At the tail of a quadcopter the battery is plugged in and pulled out by hand, many times. The part wanted here holds the socket. It also takes the rear screws of the cover and serves as the nut for two arm screws.

Datum: deck surface, centre line, line of the arm screws; mm, y aft.
1. Arm screws: M3 at x = ±7, tips 4 above the deck. In flight each pulls down with up to 130 N.
2. Socket: an XT90 body of 22.4 x 10.6, two corners cut on its minus side, which lies to starboard (-x), centred 9.8 above the deck. It enters from the front; its flange has M3 holes at x = ±14.8, and its mouth is 11.5 behind the flange.
3. Cover: pads at x = ±15.8, with M3 screws at y = 1.5, z = 17.4 that reach in to x = ±11.
4. Room under the cover: x = ±19.5 low down, and y up to 12; the roof falls from z = 23 at y = 0 to 21.5 at y = 12. Beyond x = ±11.9 it also slopes down to each side, and is about 2.6 lower at x = ±15.8.
5. Push and pull on the socket: 100 N.

Quantity: 2,000 a year.

The load to settle is 100 N, 9.8 mm above the deck, on a part held by two upright screws. I make it a 9 mm thick block, milled from 6061-T6 aluminium.

Pushing the plug in tips the block about its front edge, 3.5 mm from the screws. That pulls 100 x 9.8 / 3.5 = 280 N, or 140 N a screw, about 31 MPa in an M3 thread's core. Pulling the plug out presses the flange on the front face, so the flange screws carry only the push.

The opening follows the socket with 0.15 mm of play, so the cut corners also key its polarity. Under it, 4.35 mm of metal lets the arm screws engage 4 mm and stop short of the socket.

The upper sides step in to x = ±15.65 to meet the cover's pads, with 6 mm of thread. The rear face has a 2 mm recess on each flank, and there is a small slot above the socket.

The part in CadQuery (millimetres):

```python
"""Tail bulkhead. Carries the battery plug and the shell's rear screws, and is the nut of two arm screws. Its front face is y = 0."""

import cadquery as cq

PAD_T, PLATE_T, ARM_T = 2, 4, 8
ARM_Z = PAD_T + PLATE_T
UPPER_Z = ARM_Z + ARM_T
DECK_Z = UPPER_Z + PLATE_T
TAIL_X, TAIL_Y = 7, 61
ROOF_HALF = 12.5
AFT_Y = 62.5
AFT_Z = 35.4
AFT_PAD_X = 15.8
BULKHEAD_HALF = 18.2
BULKHEAD_Y, BULKHEAD_T, BULKHEAD_TOP = 57.5, 9, 39.8
BULKHEAD_SLOT, BULKHEAD_SLOT_Z, FLANK_X, FLANK_Z, FLANK_DEPTH = (5.5, 2.2), 36, 12.6, (20.5, 32), 2
PLUG_W = 22.4
PLUG_H = 10.6
PLUG_Z = 27.8
PLUG_SCREW_X = 14.8
PLUG_PLAY = 0.15


def both(points):
    """The points on the port side and their twins to starboard."""
    return [(side * p[0], *p[1:]) for p in points for side in ((1, -1) if p[0] else (1,))]


def closed(half):
    """A whole outline from its port half."""
    return [*half, *[(-p[0], *p[1:]) for p in reversed(half)]]


def prism(corners, depth):
    """A block from y = 0 to y = depth through corners (x, z) or (x, z, radius)."""
    body = cq.Workplane("XZ").polyline([c[:2] for c in corners]).close().extrude(-depth)
    for x, z, radius in [c for c in corners if len(c) > 2]:
        body = body.edges(cq.selectors.NearestToPointSelector((x, depth / 2, z))).fillet(radius)
    return body


def plug_outline(grow, z=0):
    """XT90 section: square at the plus side, two corners cut at the minus side."""
    w, h = PLUG_W / 2 + grow, PLUG_H / 2 + grow
    return [(w, z - h, 1.6 + grow), (w, z + h, 1.6 + grow), (3.3 - w, z + h, 1.6), (-w, z + h - 3.3, 1.6), (-w, z - h + 3.3, 1.6), (3.3 - w, z - h, 1.6)]


BULKHEAD_TAP, AFT_FACE_X = 6, AFT_PAD_X - 0.15
BULKHEAD_PROFILE = closed([(BULKHEAD_HALF, 0, 1), (BULKHEAD_HALF, AFT_Z - DECK_Z - 5.6, 0.5), (AFT_FACE_X, AFT_Z - DECK_Z - 4.5, 2),
                           (AFT_FACE_X, AFT_Z - DECK_Z + 2.3), (ROOF_HALF - 1, BULKHEAD_TOP - DECK_Z, 2)])


def bulkhead_flanks():
    """The recesses in the rear face, on each side of the plug."""
    low, high = [z - DECK_Z for z in FLANK_Z]
    flank = prism([(FLANK_X, low, 2.1), (BULKHEAD_HALF + 5, low), (BULKHEAD_HALF + 5, high), (FLANK_X, high, 2.1)], FLANK_DEPTH)
    return flank.translate((0, BULKHEAD_T - FLANK_DEPTH, 0)).mirror("YZ", union=True)


plug_openings = (
    cq.Workplane("XZ")
    .pushPoints([(0, BULKHEAD_SLOT_Z - DECK_Z)])
    .slot2D(*BULKHEAD_SLOT)
    .pushPoints(both([(PLUG_SCREW_X, PLUG_Z - DECK_Z)]))
    .circle(1.5)
    .extrude(-BULKHEAD_T)
)
tail_holes = cq.Workplane("XY").pushPoints(both([(TAIL_X, TAIL_Y - BULKHEAD_Y)])).circle(1.5).extrude(6)

aft_plane = cq.Workplane("YZ", origin=(AFT_FACE_X, AFT_Y - BULKHEAD_Y, AFT_Z - DECK_Z))
aft_holes = (
    aft_plane.circle(1.5).extrude(-BULKHEAD_TAP)
    .union(aft_plane.circle(1.25).extrude(-(BULKHEAD_TAP + 1.2)))
    .mirror("YZ", union=True)
)

result = (
    prism(BULKHEAD_PROFILE, BULKHEAD_T)
    .cut(prism(plug_outline(PLUG_PLAY, PLUG_Z - DECK_Z), BULKHEAD_T))
    .cut(plug_openings)
    .cut(bulkhead_flanks())
    .cut(tail_holes)
    .cut(aft_holes)
)
```
